Children climb into a kitchen tower by this tread, fixed between two upright sides 440 mm apart; 3,000 are made a year, and they are splashed and wiped daily. Measured from the bolt axis at each end, its housings are 6 mm deep and 18.8 mm high with the ledge 9 mm below, begin 65.4 mm behind with 5 mm corners, and run out through the sides' front edges, where the ledge ends 33 mm ahead; a 5.5 mm pin hole lies 45 mm behind, level with the bolt and 6 mm deeper. An M6 bolt reaches 52 mm past each side's inner face, threaded over its last 30 mm, and must keep 6 mm of thread when slackened by 20 mm, while the tread takes 820 N at 57 mm ahead, sags no more than 4 mm and stays inside the feet, 82 mm ahead.

With 820 N beyond the end of its ledges, the tread wants to tip forward. A 5 mm steel pin in each end, 45 mm behind the bolt, holds the back down with about 126 N. 

The tread is 18 mm plywood, 130 mm deep and 452 mm long, so its ends meet the housing floors and the bolts clamp it square. At mid-span it sees 12.8 MPa and sags about 2.9 mm; the front edge is to be tested.

Each bolt runs into a barrel nut 31 mm inside the side's face. There a bolt slackened by 20 mm still has 6 mm of thread in the nut. The nut's cross bore comes from below and stops 4 mm under the tread, which stays closed to dirt.

The board is routed, bored at the ends in a jig and painted. Both long edges are rounded by 8 mm, and the front corners by 4 mm in plan.

CAD program (CadQuery, mm):

```python
"""Step."""

import cadquery as cq

BOARD = 18  # birch plywood
SPAN = 440  # between the sides
HOUSING = 6  # depth of the housings in the sides
NOSE_R = 8
CORNER_R = 4
PIN_IN = 16
PIN_SEAT_D = 4.8  # tight in the board
HOUSED_L = SPAN + 2 * HOUSING  # the step reaches into both sides
STEP_W = 130
STEP_PIN_X = -45  # from the bolt: holds the back edge down under a foot on the nose
BOLT_HOLE_D = 7
BOLT_HOLE_IN = 58  # from the side's inner face
BARREL_L = 10
BARREL_HOLE_D = 10.2
BARREL_Y = SPAN / 2 - 31

profile = (
    cq.Workplane("XY")
    .rect(STEP_W, HOUSED_L)
    .extrude(BOARD, both=True)
    .edges("|Z and >X")
    .fillet(CORNER_R)
)

# A cross board about its middle: y along it, z through it, its long edges rounded.
board = (
    cq.Workplane("XY")
    .box(STEP_W, HOUSED_L, BOARD)
    .edges("|Y")
    .fillet(NOSE_R)
    .intersect(profile)
)

# Each end takes a bolt, whose barrel nut stands on the floor of a cross bore.
end_holes = (
    cq.Workplane("XZ", origin=(0, -HOUSED_L / 2, 0))
    .circle(BOLT_HOLE_D / 2)
    .extrude(-(BOLT_HOLE_IN + HOUSING))
    .moveTo(STEP_PIN_X, 0)
    .circle(PIN_SEAT_D / 2)
    .extrude(-PIN_IN)
)
barrel_holes = (
    cq.Workplane("XY", origin=(0, 0, BARREL_L / 2))
    .pushPoints([(0, -BARREL_Y), (0, BARREL_Y)])
    .circle(BARREL_HOLE_D / 2)
    .extrude(-BOARD)
)

step = board.cut(end_holes).cut(end_holes.mirror("XZ")).cut(barrel_holes)

result = step
```
